This gear turns the long, thin shaft that rotates the load at the end of a palletizing robot.

Measured along the shaft from its shoulder, in mm:

- Shaft 12 across, with a key 4 × 4 × 14 centred at 9; a circlip sits with its near face at 20.
- Motor pinion: 30 teeth, module 2, 20°, face from 0 to 18, axis 70 away; ratio 4 : 3.
- A fixed housing wall stands at 20, all round the shaft, with a bore of 28 for the circlip and the shaft's bearing.
- A larger wheel turns on the other side, at −4.
- Torque 12.7 N m at peak; speed about 3,000 rpm, both ways.
- Grease lubrication, two shifts a day.
- Yearly quantity 400.

The ratio and the 70 mm centres call for 40 teeth of module 2, so the wheel is 84 mm across. Its face matches the pinion's 18 mm.

That leaves 2 mm to the circlip. If the whole wheel filled it, the teeth would rub on the housing wall. So only a small boss, 20 mm across and 2 mm long, reaches the clip, and the toothed body stays 2 mm off the wall.

Torque passes to the shaft through the key: 12.7 / 0.006 = 2.1 kN on about 15 mm² of keyway side, or 140 MPa. Case-hardened 16MnCr5 takes that and the tooth wear. The blank is turned and hobbed, its keyway broached, and the 12 mm bore ground after hardening.

CAD program (CadQuery, mm):

```python
"""Flange wheel. Its z runs toward the shaft's shoulder, which is at z = 18; the boss meets the circlip at z = -2."""

import math
import cadquery as cq


def polar(radius, angle):
    return radius * math.cos(math.radians(angle)), radius * math.sin(math.radians(angle))


FOREARM_LENGTH = 1025
LEAD_IN = 0.5
KEY = 4
KEY_WAY = 1.8
WRIST_MOTOR_COLLAR = 16
BEARINGS = {"6001": (12, 28, 8)}
HOUSING_FRONT = -85
WRIST_MOTOR_X = -71
SPUR_MODULE = 2
SPUR_FACE = 18
FLANGE_WHEEL = 40  # teeth of this wheel
WHEELS_X = WRIST_MOTOR_X - WRIST_MOTOR_COLLAR
BACKLASH = 0.07
SHAFT = 12
SHAFT_END = FOREARM_LENGTH + HOUSING_FRONT + 9
SHAFT_CLIP_Z = SHAFT_END - BEARINGS["6001"][2] - 1


def tooth_gap(module, teeth, length, addendum=1.0, dedendum=1.25, backlash=BACKLASH):
    """The gap between two 20 degree involute teeth, centred on +x."""
    pitch, pressure = module * teeth / 2, math.radians(20)
    base, root, tip = pitch * math.cos(pressure), pitch - dedendum * module, pitch + (addendum + 0.15) * module

    def flank(radius, side):
        roll = math.acos(min(base / radius, 1))
        half = (math.pi * module / 2 + backlash) / (2 * pitch) + math.tan(roll) - roll - math.tan(pressure) + pressure
        return polar(radius, side * math.degrees(half))

    middle = 0.6 * base + 0.4 * tip
    return (
        cq.Workplane("XY")
        .moveTo(*flank(root, 1))
        .lineTo(*flank(base, 1))
        .threePointArc(flank(middle, 1), flank(tip, 1))
        .lineTo(tip + module, 0)
        .lineTo(*flank(tip, -1))
        .threePointArc(flank(middle, -1), flank(base, -1))
        .lineTo(*flank(root, -1))
        .close()
        .extrude(length)
    )


hub = FOREARM_LENGTH + WHEELS_X - SHAFT_CLIP_Z
boss_radius = 20 / 2
tip_radius = SPUR_MODULE * (FLANGE_WHEEL + 2) / 2
bore_radius = SHAFT / 2

# (radius, z), with the free corners chamfered
profile = [
    (boss_radius - LEAD_IN, hub),
    (boss_radius, hub + LEAD_IN),
    (boss_radius, 0),
    (tip_radius - LEAD_IN, 0),
    (tip_radius, LEAD_IN),
    (tip_radius, SPUR_FACE - LEAD_IN),
    (tip_radius - LEAD_IN, SPUR_FACE),
    (bore_radius + LEAD_IN, SPUR_FACE),
    (bore_radius, SPUR_FACE - LEAD_IN),
    (bore_radius, hub + LEAD_IN),
    (bore_radius + LEAD_IN, hub),
]
wheel = cq.Workplane("XZ").polyline(profile).close().revolve(360, (0, 0, 0), (0, 1, 0))

# Spur teeth; one is centred on +x
gap = tooth_gap(SPUR_MODULE, FLANGE_WHEEL, SPUR_FACE).val()
gaps = (
    cq.Workplane("XY")
    .polarArray(0, 180 / FLANGE_WHEEL, 360, FLANGE_WHEEL)
    .eachpoint(lambda loc: gap.moved(loc))
)
wheel = wheel.cut(gaps)

keyway = cq.Workplane("XY", origin=(0, 0, hub)).box(
    bore_radius + KEY_WAY, KEY, SPUR_FACE - hub, centered=(False, True, False)
)
result = wheel.cut(keyway)
```
